At the outlet of a vibratory bowl that feeds clockwise, seen from above, plug insulators leave in a single row on a level ledge. This part gathers strays and leads the row into a fixed chute. Radii are from the bowl's axis; the outlet is at 0°, upstream is negative.
- A false wall on the outer side of the row has its face at radius 218.8 mm.
- The insulators are 17.5 mm long across the row and 13.9 mm wide along it. Their noses point inward, with the underside 0.5 mm above the ledge.
- A nose may stray up to 3.5 mm inward of its place.
- The ledge's inner edge is at radius 193.3 mm from -44° to the outlet.
- The chute is 19.2 mm wide, its middle at radius 209.8 mm.
- Nothing may stand higher than the noses, 4 mm.
- 30 a year.

The row's inner side runs at 218.8 - 17.5 = 201.3 mm. The guide's face along the lane is at 200.8 mm, which makes a lane of 18.0 mm. The chute starts at 200.2 mm and ends at 219.4 mm, so an insulator enters with 0.6 mm to spare at each side. A 13.9 mm wide part in a curved lane still keeps about 0.4 mm of play.

Upstream, at -42°, the face begins at 197.3 mm, 4 mm inside the row, and catches a 3.5 mm stray. It closes over 24° in a smooth arc that runs into the lane without a corner. The last 18° are parallel.

It is 2 mm thick, so it meets the nose above its 0.5 mm gap and stays below its top. The back follows the ledge's edge, where it is welded. It is 304, laser cut, and passivated after welding.

CAD program (FreeCAD, mm):

```python
"""Core outlet guide."""

import math

import FreeCAD as App
import Part
from FreeCAD import Vector

WELD_GAP = 0.1
BOWL_R = 165
BOWL_T = 2
LEDGE_W = 20
GUIDE_LEAD = (-42, -18)
GUIDE_CATCH = 4
GUIDE_W = 8
OUTLET_PLAY = 0.5
NOSE_L = 8
BODY_L = 3
TAIL_L = 6.5
CORE_L = NOSE_L + BODY_L + TAIL_L

PAN_W = 65  # the return pan's floor
PAN_R = BOWL_R + PAN_W + 2 * WELD_GAP
LEDGE = 8.7  # beside the selector: 1.1 or more past the centre of gravity of a part that lies right, and as much short of one that lies wrong
LEDGE_R = PAN_R - WELD_GAP - LEDGE_W
SELECTOR_R = LEDGE_R + LEDGE


def polar(r, angle, z=0.0):
    return Vector(r * math.cos(math.radians(angle)), r * math.sin(math.radians(angle)), z)


def round_edge(r, angles):
    return Part.Arc(polar(r, angles[0]), polar(r, sum(angles) / 2), polar(r, angles[1])).toShape()


def lead_edge(radii, angles):
    """An arc that starts at one radius, and runs smoothly into a circle of the other."""
    first, last = polar(radii[0], angles[0]), polar(radii[1], angles[1])
    # its centre lies on the radius to its last point
    turn = math.radians(angles[1] - angles[0])
    offset = (radii[1]**2 - radii[0]**2) / (2 * (radii[1] - radii[0] * math.cos(turn)))
    centre = polar(offset, angles[1])
    to_middle = (first - centre) + (last - centre)
    to_middle.normalize()
    return Part.Arc(first, centre + to_middle * (radii[1] - offset), last).toShape()


def guide_radii():
    """The outlet guide's back, the start of its lead, and its face along the lane."""
    return [SELECTOR_R - CORE_L - beyond for beyond in (GUIDE_W, GUIDE_CATCH, OUTLET_PLAY)]


def outlet_guide():
    """It lies on the ledge; its lead starts well inside the row, and closes to a lane narrower than the chute.
    Drawn for an anticlockwise feed, with its underside on z = 0; in a clockwise bowl, such as the insulators', it is turned over."""
    (back, mouth, lane), (start, full) = guide_radii(), GUIDE_LEAD
    outline = Part.Wire([
        lead_edge((mouth, lane), GUIDE_LEAD),
        round_edge(lane, (full, 0)),
        Part.LineSegment(polar(lane, 0), polar(back, 0)).toShape(),
        round_edge(back, (0, start)),
        Part.LineSegment(polar(back, start), polar(mouth, start)).toShape(),
    ])
    return Part.Face(outline).extrude(Vector(0, 0, BOWL_T))


result = outlet_guide()
Part.show(result)
```
